Design the small gear that steers a truck's drive wheel. It turns a slewing ring with 123 teeth, module 2, 20° pressure angle, at a centre distance of 143 mm.

Heights are measured down from the shoulder on the servo gearbox's shaft. The ring's teeth run from 2 to 28 mm. The shaft is 16 mm in diameter below the shoulder, ends at 29.5 mm and carries a 5 mm key to DIN 6885. An M6 screw with a 24 mm washer, 2 mm thick, goes into the shaft's end and must clamp the gear against the shoulder.

The ring needs up to 460 N m, which is 75 N m at this shaft. The direction reverses all day, and the mesh is greased and behind a guard. The centre distance is set by the ring's dowels and the servo's pilot, not adjusted. Quantity: 200 a year.

Centre distance and module leave 20 teeth, enough to avoid undercut. The open choices are width, material and fit.

The width is 30 mm. It covers the ring's 26 mm of teeth with 2 mm over at each end, and stands 0.5 mm past the shaft's end so that the washer clamps the gear and not the shaft.

At 75 N m the tooth force is 75 / 0.02 = 3.75 kN. On 26 mm of contact that bends the tooth with about 225 MPa, in both directions. The small gear's teeth also mesh six times for each one on the ring. So it is made of 16MnCr5 and case-hardened.

It is turned, broached for the key and hobbed, and the bore is ground after hardening. The teeth are thinned by 0.15 mm for backlash, since the centres can't be adjusted. Between keyway and tooth root 7 mm of steel remains.

CAD program (FreeCAD, mm):

```python
"""Steering pinion. z runs up from its lower end, where the washer sits; the shaft's shoulder is at z = 30."""

import math
import FreeCAD as App
import Part
from FreeCAD import Vector

MODULE = 2
PINION_TEETH = 20
BACKLASH = 0.15
PINION_W = 30
PINION_BORE = 16
KEY_W = 5
KEYWAY_TO = 10.3


def teeth(count):
    """An involute spur gear's outline, 20 degrees, with a tooth on +x."""
    pitch = MODULE * count / 2
    base, root, tip = pitch * math.cos(math.radians(20)), pitch - 1.25 * MODULE, pitch + MODULE
    start = max(base, root)

    def involute(r):
        a = math.acos(min(base / r, 1))
        return math.tan(a) - a

    def half(r):
        return (math.pi * MODULE / 2 - BACKLASH) / (2 * pitch) + involute(pitch) - involute(r)

    def at(r, side, k):
        a = 2 * math.pi * k / count + side * half(r)
        return Vector(r * math.cos(a), r * math.sin(a), 0)

    def arc(a, b, c):
        return Part.Arc(a, b, c).toShape()

    edges = []
    for k in range(count):
        middle = (start + tip) / 2
        if start > root:
            edges.append(Part.makeLine(at(root, -1, k), at(start, -1, k)))
        edges.append(arc(at(start, -1, k), at(middle, -1, k), at(tip, -1, k)))
        edges.append(arc(at(tip, -1, k), at(tip, 0, k), at(tip, 1, k)))
        edges.append(arc(at(tip, 1, k), at(middle, 1, k), at(start, 1, k)))
        if start > root:
            edges.append(Part.makeLine(at(start, 1, k), at(root, 1, k)))
        edges.append(arc(at(root, 1, k), at(root, 0, k + 0.5), at(root, -1, k + 1)))
    return Part.Face(Part.Wire(edges))


pinion = teeth(PINION_TEETH).extrude(Vector(0, 0, PINION_W))
pinion = pinion.cut(Part.makeCylinder(PINION_BORE / 2, PINION_W))
pinion = pinion.cut(Part.makeBox(KEYWAY_TO, KEY_W, PINION_W, Vector(0, -KEY_W / 2, 0)))

result = pinion
Part.show(result)
```
